A teacher should see at a glance what is inside a locked classroom trolley. Its door closes an opening 526 mm wide, framed on both sides by 12 mm steel returns. Below it an apron ends 228 mm above the floor, and above it a worktop starts at 750 mm. Measured from the trolley's centre line, three hinges clamp the door with M5 screws at 250 mm to the left, at heights of 285, 490 and 695 mm. Their axis is 279 mm to the left. Two cam locks with 19 × 16 mm double-D barrels sit 240 mm to the right, at 285 and 695 mm. The door swings 110° and carries only its own weight and a student's pull. Yearly need: 120.

Seeing the contents rules out sheet steel, and glass is a poor choice at knee height among students. I use smoked acrylic, 5 mm thick. A laser cuts the outline and the double-D holes in one pass and leaves a smooth edge.

The door measures 540 × 516 mm. It overlaps the returns by 10 mm on the hinge side and 4 mm on the lock side, so it shuts against steel. It clears the apron by 2 mm and the worktop by 4 mm.

It weighs 0.54 × 0.516 × 0.005 m³ × 1190 kg/m³ = 1.7 kg. That weight acts 276 mm from the hinge axis and pulls the top hinge with about 11 N over the 410 mm hinge spacing. The hinge holes are 6 mm for M5, so the screws do not wedge the acrylic, and their centres lie 23 mm from the edge. The lock holes have 0.2 mm play. The corners are rounded to 2 mm.

The model, in FreeCAD:

```python
"""Door."""

import math

import FreeCAD as App
import Part
from FreeCAD import Vector


def block(x0, x1, y0, y1, z0, z1, radius=0):
    """A block between these faces, its upright edges rounded."""
    box = Part.makeBox(x1 - x0, y1 - y0, z1 - z0, Vector(x0, y0, z0))
    if radius:
        upright = [e for e in box.Edges if e.BoundBox.ZLength > (z1 - z0) / 2]
        box = box.makeFillet(radius, upright)
    return box


DOOR_T = 5
DOOR_X = (-273, 267)
DOOR_Z = (230, 746)
HINGE_Z = (285, 490, 695)
HINGE_SCREW_X = -250
LOCK_X = 240
LOCK_Z = (285, 695)


def lock_section(play=0):
    """The 19 x 16 double-D of a cam lock."""
    r = (19 + play) / 2
    y = (16 + play) / 2
    x = math.sqrt(r**2 - y**2)
    edges = [
        Part.LineSegment(Vector(x, y, 0), Vector(-x, y, 0)).toShape(),
        Part.Arc(Vector(-x, y, 0), Vector(-r, 0, 0), Vector(-x, -y, 0)).toShape(),
        Part.LineSegment(Vector(-x, -y, 0), Vector(x, -y, 0)).toShape(),
        Part.Arc(Vector(x, -y, 0), Vector(r, 0, 0), Vector(x, y, 0)).toShape(),
    ]
    return Part.Face(Part.Wire(edges))


door = block(*DOOR_X, *DOOR_Z, 0, DOOR_T, 2)
for z in HINGE_Z:
    door = door.cut(Part.makeCylinder(3, DOOR_T + 2, Vector(HINGE_SCREW_X, z, -1)))
lock_hole = lock_section(0.2).extrude(Vector(0, 0, DOOR_T + 2))
for z in LOCK_Z:
    door = door.cut(lock_hole.translated(Vector(LOCK_X, z, -1)))

result = door
Part.show(result)
```
